Needed: a beam that lies across the bed of a sheet router and carries the table's lengthwise bearers. 1,200 a year.

Measure x from the bed's centreline and z from the top of the side members.

- It rests on two side members, each from x = 508 to 708 mm, at z = 0.
- Four bearers sit on it at z = 100 mm, centred at x = ±200 and ±600 mm; on the rearmost beam, only the outer two.
- A gantry plate runs past both ends along the bed, reaching in to x = ±620 mm below the bearers. Nothing may touch it.
- Worst load: the table's full 4,000 N on one beam, as 2,000 N at each inner bearer.
- Sag under that load: 0.2 mm at most.
- It is joined for good to members and bearers, and is then stress-relieved with them.

The height is set at 100 mm, so a 100 × 100 square tube in S235 fits, welded above and below. Sawing to length is the only operation.

At 1,224 mm long it ends at x = ±612 mm. That gives 104 mm of overlap on each side member and keeps 8 mm from the passing gantry plate.

The wall is 8 mm. Between the side members' inner edges the span is 1,016 mm, and each 2,000 N acts 308 mm from its support. The moment is 616 N m; on a section modulus of about 79,000 mm³ that makes 8 MPa. The middle sags about 0.09 mm, under half of what is allowed. The ends stay open, so no vent is needed for welding.

CAD program (FreeCAD, mm):

```python
"""Cross member. Its length, the brief's x, runs along z from the middle; y points up, and the side members' top lies at y = -50."""

import FreeCAD as App
import Part
from FreeCAD import Vector

TUBE_WALL = 8
CROSS_W = 100
CROSS_L = 1224


def both(half):
    return (-half, half)


def slab(size, z, r):
    """A rectangle with round corners, between two heights."""
    width, height = size
    box = Part.makeBox(width, height, z[1] - z[0], Vector(-width / 2, -height / 2, z[0]))
    upright = [e for e in box.Edges if e.BoundBox.ZLength > 1]
    return box.makeFillet(r, upright)


def box_tube(width, height, wall, length):
    """Hollow section along z, about its middle."""
    outer = slab((width, height), both(length / 2), 1.5 * wall)
    inner = slab((width - 2 * wall, height - 2 * wall), both(length / 2), wall / 2)
    return outer.cut(inner)


result = box_tube(CROSS_W, CROSS_W, TUBE_WALL, CROSS_L)
Part.show(result)
```
